This drawer holds two AAA cells (10.3 x 44.3 mm) side by side in the head of a hand-held pipette, slides out forwards by thumb and stays on its two wires, which must not pull on their solder. With x back from the head's front corners, y up from its underside and z from the middle, it closes an opening 42.1 mm wide that ends at x 9.6 at the sides and 20 in the middle, in an underside tilted 7.5°. The opening runs on up the head's front, which bows 4.5 mm forward in the middle, to the console's edge at y 14.65. It rides on ledges at y 1.1, z ±16.5 to 17.8, between side walls at z ±21.3 and below stops at y 2.8; a fixed catch, 9 mm wide with its top at y -0.4, ends at x 28, and a circuit board lies at y 14.7. Three strip contacts with a 1.55 mm throat clip onto the box: one 18 mm wide joins the cells in front, and two sprung ones 6 mm wide need 3.7 mm behind the cells. Ethanol wipes, 1 m drops, 3,000 a year.

The drawer needs a face, a tray and a latch, and one PC-ABS moulding gives all three. A 1.4 mm tray runs on the ledges with 0.1 mm below and 0.2 above, and its rear corners are bevelled to find the way in. Walls 1.2 mm thick flank the cells and tie the tray to the front.

The latch is the floor itself: a leaf 1.5 mm thick in the middle and 1 mm at its sides, rooted at x 4.5 and free behind. A square barb at its end drops 0.95 mm behind the catch. The thumb presses the floor up to free it, then slides the box out by friction on small dots and two curved ribs. Slides from both sides of the mould cut the gap above the leaf.

The end walls are 1.5 mm thick, with ribs 0.2 mm proud that spread the contacts' clips so they grip. The rear wall is split in the middle so that two contacts can wrap round its edges. A T-shaped tail behind it takes a cable tie, so a pull on the wires stops there.

The cells lie opposite ways round, and two cells put in backwards feed the board backwards. The drawer's shape doesn't stop that, so the tray shows the way: a plus at z 5.5 and a minus at z -5.5, for the cell ends at the rear. Both are at x 40, 4 mm across and sunk 0.3 mm, so the cells lie clear of them and 1.1 mm of the tray is left below.

CAD program (build123d, mm):

```python
"""Battery box."""

from math import cos, radians, sin, tan
from build123d import *

DRAFT = 0.7
PLAY = 0.2
LEAN, SLOPE, BELLY = 19.5, 14, 7.5  # handle from upright; console from level; head's underside from the console
THROAT_X = 78.5
KINK = 44
DEPTH = 41
HEAD_AT = (0.4, 179.6)
HEAD_HALF = 23.5
NOSE = 4.5
HEAD_ROUND = 28
SEAM = 14.6
TONGUE_SIDE, TONGUE_TIP, BOX_HALF = 9.5, 20, 21
TRAY_Y = 1.2
TRAY_T = 1.4
CELL_D = 10.3
CELL_X = 1.5
CELL_Z = 5.5
END_WALL_X, END_WALL_T, END_WALL_HALF, END_WALL_TOP = 49.5, 1.6, 16, 10.8
FLOOR_T, FLOOR_ROOT, GRIP_X, TRAY_FROM = 1.5, 4.5, 15, 18.4  # the box's floor is free behind its root, and gives under the thumb
CATCH_X = 28
CATCH_Y = -0.4
CATCH_DEEP = 0.95
LATCH_HALF = 4
WALL_GAP = 2.5
TAIL_FROM = 53.5
TAIL_TO = 60.5
TAIL_HALF = 1.8
STRIP_T = 0.3
CLIP = 0.2
MARK_X, MARK, MARK_W, MARK_DEEP = 40, 4, 0.8, 0.3  # plus and minus in the tray, for the cell ends at the rear
CELL_Y = TRAY_Y + TRAY_T + CELL_D / 2


def frame(x, y, angle):
    return Plane((x, y, 0), x_dir=(cos(radians(angle)), sin(radians(angle)), 0), z_dir=(0, 0, 1))


FOOT, HANDLE, HEAD = Plane.XY, frame(THROAT_X, KINK, LEAN), frame(*HEAD_AT, -SLOPE)
TAPER = tan(radians(DRAFT))


def level(y, plane=FOOT, x=0):
    """A plane square to the y axis of another."""
    return Plane(plane.from_local_coords((x, y, 0)), x_dir=plane.x_dir, z_dir=plane.y_dir)


def belly(up=0, draft=0):
    """The head's underside, in the head's coordinates."""
    return Plane((0, up, 0), z_dir=(sin(radians(BELLY)), cos(radians(BELLY)), -draft))


def prism(points, z0, z1, taper=0, plane=FOOT):
    """A polygon, or a rectangle by two corners, from z0 to z1; it narrows by taper."""
    if len(points) == 4 and not isinstance(points[0], (tuple, Vector)):
        x0, y0, x1, y1 = points
        points = [(x0, y0), (x1, y0), (x1, y1), (x0, y1)]
    with BuildPart() as body:
        with BuildSketch(plane.offset(z0)):
            Polygon(*points, align=None)
        extrude(amount=abs(z1 - z0), dir=plane.z_dir * (z1 - z0), taper=taper)
    return body.part


def lofted(rows, whole=True, ruled=True):
    """A body, or its half on the +z side, through level D-shaped sections (y, front, crown, back, half width, depth of the round back, corner radius)."""
    with BuildPart() as body:
        for y, front, crown, back, half, deep, corner in rows:
            with BuildSketch(level(y)) as section:
                with BuildLine():
                    Line((front + crown, -half), (back - deep, -half))
                    EllipticalCenterArc((back - deep, 0), deep, half, start_angle=-90, arc_size=180 if whole else 90)
                    if whole:
                        Line((back - deep, half), (front + crown, half))
                        ThreePointArc((front + crown, half), (front, 0), (front + crown, -half))
                    else:
                        Line((back, 0), (front, 0))
                        TangentArc((front, 0), (front + crown, -half), tangent=(0, -1))
                make_face()
                if corner:
                    fillet(section.vertices().filter_by(lambda v: abs(v.X - front - crown) < 0.001), corner)
        loft(ruled=ruled)
    return body.part


def both_sides(half):
    return [half, half.mirror(Plane.XY)]


def head_row(y, w=0, front=None):
    behind, slant = HANDLE.to_local_coords(HEAD.from_local_coords((0, y, 0))).X, cos(radians(LEAN + SLOPE))
    return y, front or w - NOSE, NOSE - w / 3, (DEPTH + 0.3 - w - behind) / slant, HEAD_HALF - w, HEAD_ROUND - w, 1.3


def tongue(gap=0, taper=0.55):
    """Outline of the battery box's floor, which shows in the head's underside."""
    side, half = TONGUE_SIDE + gap, BOX_HALF + gap
    with BuildPart() as body:
        with BuildSketch(level(SEAM)):
            with BuildLine():
                Polyline((side, half), (-40, half), (-40, -half), (side, -half))
                ThreePointArc((side, half), (TONGUE_TIP + gap, 0), (side, -half))
            make_face()
        extrude(amount=-SEAM - 6, taper=taper)
    return body.part


FLOOR_GAP = [(FLOOR_ROOT, -5), (FLOOR_ROOT, TRAY_Y + 0.8), (FLOOR_ROOT + 6, TRAY_Y), (TRAY_FROM - 0.3, TRAY_Y)]

top, floor, rear, side, barb, finger = TRAY_Y + TRAY_T, TRAY_Y, END_WALL_X + END_WALL_T + 1, BOX_HALF - PLAY, CATCH_X + PLAY, CATCH_Y + PLAY
with BuildPart() as box:
    add(lofted([head_row(-4, 0.3), head_row(SEAM - PLAY)]) & tongue())
    for draft in (TAPER, -TAPER):
        split(bisect_by=belly(draft=draft))
        with BuildPart(mode=Mode.SUBTRACT) as room:
            add(lofted([(y, front - NOSE, NOSE, 60, HEAD_HALF, 5, 0) for y, front in ((-9, 2.05), (SEAM, 1.7))]).split(belly(FLOOR_T, draft)))
            fillet(room.faces().sort_by(Axis.Y)[0].edges().sort_by(Axis.X)[0], 0.8)
    with BuildPart():  # tray, with lead-ins at its rear
        add(prism([(TRAY_FROM, floor), (rear - 3, floor), (rear, floor + 0.6), (rear, top), (TRAY_FROM, top)], -side, side))
        add(prism([(0, -side), (rear - 4, -side), (rear, 1.8 - side), (rear, side - 1.8), (rear - 4, side), (0, side)], 0, SEAM, plane=level(0)), mode=Mode.INTERSECT)
        add([tongue(1.1), prism((0, 0, barb + 4.6, SEAM), -LATCH_HALF - 1, LATCH_HALF + 1)], mode=Mode.SUBTRACT)
    add([prism((END_WALL_X - 1, floor, TAIL_FROM, top), -TAIL_HALF, TAIL_HALF), prism((TAIL_FROM - 1.6, top, TAIL_TO, top + TRAY_T), -TAIL_HALF, TAIL_HALF),
         prism((TAIL_TO - 1.4, top, TAIL_TO, top + TRAY_T), -TAIL_HALF - 1, TAIL_HALF + 1)])
    wall = lambda x0, z0, x1, z1, y: prism((x0, z0, x1, z1), y, -3, -0.55, level(0))
    with BuildPart():  # walls round the cells, which carry the tray
        add(both_sides(wall(1, CELL_Z + CELL_D / 2 + 0.3, 43, CELL_Z + CELL_D / 2 + 1.5, CELL_Y + 1)))
        add(both_sides(wall(1, CELL_Z - 0.5, FLOOR_ROOT - 0.1, CELL_Z + 0.5, top)))
        for x, z0, z1, z, high in ((CELL_X - STRIP_T - END_WALL_T, -1, 12, 8, END_WALL_TOP - 4.3), (END_WALL_X, WALL_GAP + 0.1, END_WALL_HALF, WALL_GAP + 4.3, END_WALL_TOP - 1)):
            add(both_sides(wall(x + 0.05, z0, x + END_WALL_T - 0.05, z1, END_WALL_TOP)))
            add(both_sides(wall(x + 0.05 - CLIP, z - 0.4, x + END_WALL_T - 0.05 + CLIP, z + 0.4, high)))
        add(prism([*FLOOR_GAP, (30, floor), (30, top - 0.3), (60, top - 0.3), (60, -5)], -30, 30), mode=Mode.SUBTRACT)
        split(bisect_by=belly(FLOOR_T / 2))
    fillet([e for e in box.edges() if abs((e @ 0.5).Y - top) < 0.01 and e.length > 20 and CELL_D < abs((e @ 0.5).Z) < END_WALL_HALF], 0.6)  # roots of the walls
    add(prism((TONGUE_TIP - 2.4, -1.7, TONGUE_TIP, finger), -LATCH_HALF, LATCH_HALF) & tongue())  # latch finger
    add(prism([(TONGUE_TIP - 2.4, finger), (barb, finger), (barb, CATCH_Y - CATCH_DEEP), (barb + 1, CATCH_Y - CATCH_DEEP), (barb + 3.4, 0.2), (barb + 3.4, floor - 0.1), (TONGUE_TIP - 2.4, floor - 0.1)], -LATCH_HALF, LATCH_HALF))
    with BuildSketch(level(top)):  # polarity marks; this sketch's y runs toward -z, so the plus is at z = CELL_Z
        with Locations((MARK_X, -CELL_Z), (MARK_X, CELL_Z)):
            Rectangle(MARK_W, MARK)
        with Locations((MARK_X, -CELL_Z)):
            Rectangle(MARK, MARK_W)
    extrude(amount=-MARK_DEEP, mode=Mode.SUBTRACT)
    underside = Plane(belly().origin, x_dir=(0, 0, 1), z_dir=-belly().z_dir)
    with Locations(underside), Locations((0, -4, -0.2)), GridLocations(3.5, 2.2, 4, 3):
        Sphere(0.7)
    with BuildSketch(underside.offset(-0.2)):  # two curved ribs where the thumb presses
        for z in (-1.2, 1.2):
            SlotArc(Edge.make_three_point_arc((z - 0.4, 2.5 - GRIP_X), (z + 0.2, -GRIP_X), (z - 0.4, -2.5 - GRIP_X)), 1)
    extrude(amount=0.6, dir=underside.z_dir)

result = box.part
```
